We need the upright that carries both arms of a coffee robot. It stands on a flat steel base disc; take the disc's top as zero. A 10 mm steel head plate, 144 x 112 mm, lies on it with its underside at 445 mm. Four M8 cap screws come up through that plate at ±55 and ±35 mm from the axis, with 13 mm heads underneath that must stay reachable. Four steel webs, 130 mm high, will be cut to fit its sides.

One arm's swing puts 68 N m on the top. The other arm's hand is 1.1 m out and should move by less than 0.25 mm from that. Both arms at peak give 250 N m. It is indoors, under covers. We build 100 a year.

Stiffness decides this part, not strength. I take a steel tube, 100 mm across with a 3 mm wall, whose second moment is 1,076,000 mm⁴. Under 68 N m the top tilts by 68,000 x 445 / (210,000 x 1,076,000) = 0.00013 rad, which is 0.15 mm at the hand. A 60 mm tube with the same wall would give 0.7 mm.

The screws limit the size from above. They stand 65 mm from the axis, so their heads begin at 58.7 mm and leave 8.7 mm beside the tube for the weld.

At 250 N m the stress is 250,000 / 21,500 = 12 MPa. S235 welds readily to the plates and webs. The piece is sawn square to 445 mm and needs no holes, since nothing has to pass through its wall.

The part in OpenSCAD (millimetres):

```openscad
// Column. A plain tube; z = 0 is the top of the base disc.

$fn = 96;

TOP = 1070;
SHOULDER_Z = 1565;

WORKTOP_T = 25;
ARM_Z = SHOULDER_Z - TOP;
COLUMN_D = 100;
COLUMN_WALL = 3;
HEAD_T = 10;
YOKE_H = 130;
COLUMN_L = ARM_Z - YOKE_H / 2 - HEAD_T + WORKTOP_T;
bore = COLUMN_D - 2 * COLUMN_WALL;
outer = COLUMN_D;
length = COLUMN_L;

module tube(bore, outer, length) {
    linear_extrude(length)
        difference() {
            circle(d = outer);
            circle(d = bore);
        }
}

tube(bore, outer, length);
```
